- Closes the gap on a vehicle's left side between the rear mudguard and the frame's sloping side tube, and keeps wheel spray off the battery behind.
- Datum: x forward from the rear axle, heights from the ground.
- Behind it: a 32 mm rail at height 820, outer face 581 mm from the centre line. M6 bolts pass through at x -50, 130 and 310.
- In front of it: the mudguard's flange, inner face 584 mm out. It shares those bolts, and two more at x 487, height 650 and x 567, height 520. Its front edge slopes from x 388 at height 832 to x 622 at height 450, with rounded corners.
- Side tube: 48 mm, centre 610 mm out, from x 466 at height 940 to x 760 at height 414.
- Cross rail: 32 mm, also at height 820, runs outward to the side tube. Where it passes the panel, its rear face is at x 511.
- A flat step panel meets its top edge at height 836.
- Load: spray, brushwood, the odd boot. Outdoors all year.
- 2,000 a year.

Only 3 mm lie between rail and mudguard, so the edges must be flat single sheet, while the visible middle can rise. That is a shallow draw, which suits vacuum forming: 3 mm ASA, routed to its outline and drilled. ASA keeps its surface in sunlight.

A band in the open area rises 9 mm above the flange, and two creases let it fall away above and below. The creases stiffen what would be a drumming flat sheet. Near the top a round dish, 5 mm deep and 70 mm across its floor, stiffens the flat part there.

The front edge runs on about 8 mm behind the sloping side tube, so no gap shows and the cut edge is hidden, except at the top corner. There a notch clears the cross rail by 3 mm, and leaves a slit 12 mm high and up to 2.5 mm wide, with steel behind it. The flange passes the tube with 2 mm to spare. Five 7.5 mm holes match the mudguard's bolts and leave room for the plastic to move with heat.

The panel does not keep wheel spray off the battery. That stands from x 644 to 840 and 325 to 455 mm out, ahead of the panel's front edge and partly in line with the tyre, which runs from 383 to 637 mm out. Spray thrown forward passes inside the panel. Before the vehicle is made, an upright splash plate 180 mm wide and 180 mm high must be added on the battery's shelf, between tyre and battery.

The model, in OpenSCAD:

```openscad
/*
Left skirt.

x runs forward from the rear axle. The panel is drawn with y up from the ground and mirrored at the end,
so in the result y runs down and a height is -y. z runs outward, from 581 mm off the centre line.
*/

$fn = 96;

CLEAR = 7.5;
SKIN = 3; // plastic panels
DECK_Z = 820;
DECK_TOP = DECK_Z + 16;
FLARE_SCREWS = [for (x = [-50, 130, 310]) [x, DECK_Z]];
FLARE_LOW_SCREWS = [[487, 650], [567, 520]];

SKIRT_BAND = 12;
// x, y and corner radius
SKIRT_TRIM = [
    [-180, DECK_TOP, 3], [-180, 795, 5], [365, 795, 80], [572, 460, 30], [530, 410, 6],
    [655, 440, 10], [700, 490, 10], [527, 797, 8], [508, 807, 12], [508, DECK_TOP, 3]
];
FILLER_SINK = 5;
FILLER_RECESS = [484, 765 + 3.5, SKIN - FILLER_SINK];

function xy(p) = [p.x, p.y];
function unit(v) = v / norm(v);

// Arc of radius r that rounds corner p between its neighbours a and b
function corner(a, p, b, r, steps = 24) =
    let (
        u = unit(a - p),
        v = unit(b - p),
        half = acos(u * v) / 2,
        inward = unit(u + v),
        centre = p + inward * r / sin(half),
        mid = atan2(-inward.y, -inward.x),
        sweep = sign(cross(p - a, b - p)) * (90 - half)
    )
    [for (i = [0 : steps])
        let (t = mid + sweep * (2 * i / steps - 1))
        centre + r * [cos(t), sin(t)]];

function rounded(points) =
    let (n = len(points))
    [for (i = [0 : n - 1])
        each corner(xy(points[(i + n - 1) % n]), xy(points[i]), xy(points[(i + 1) % n]), points[i].z)];

// Normal of a face that slopes down sideways from the line a-b
function side_normal(a, b, s) =
    let (along = unit(b - a))
    [along.y * s, -along.x * s, 1.2];

// A box between two heights, wider than the panel.
module block(z0, z1) {
    translate([-400, 200, z0]) cube([1300, 800, z1 - z0]);
}

// Everything outside a plane through p, the plane sunk by depth
module outside(p, normal, depth) {
    translate(p)
        rotate([0, acos(normal.z / norm(normal)), atan2(normal.y, normal.x)])
            translate([-2000, -2000, -depth])
                cube([4000, 4000, 2000]);
}

// A band between mudguard and side tube, creased across at two heights; a dish stiffens its top.
module skirt_body(wall) {
    faces = [
        [[0, 700, SKIRT_BAND], [0, 0.5, 1]],
        [[0, 502, SKIRT_BAND], [0, -0.3, 1]],
        [[391, 832, SKIN], side_normal([391, 832], [625, 450], 1)],
        [[496, 832, SKIN], side_normal([496, 832], [709.5, 450], -1)]
    ];

    difference() {
        union() {
            difference() {
                block(-1, SKIRT_BAND - wall);
                for (f = faces) outside(f[0], f[1], wall);
            }
            block(-40, SKIN - wall);
        }

        // dish
        translate(FILLER_RECESS - [0, 0, wall])
            cylinder(h = 8, r1 = 35 + 0.27 * wall, r2 = 49 + 0.27 * wall);
    }
}

// The panel's outline, with its screw holes
module trim() {
    translate([0, 0, -20])
        linear_extrude(height = 40)
            difference() {
                polygon(rounded(SKIRT_TRIM));
                for (p = concat(FLARE_SCREWS, FLARE_LOW_SCREWS))
                    translate(p) circle(d = CLEAR);
            }
}

// The skin on the body, trimmed to the outline
module part() {
    difference() {
        intersection() {
            skirt_body(0);
            trim();
        }
        skirt_body(SKIN);
    }
}

mirror([0, 1, 0]) part();
```
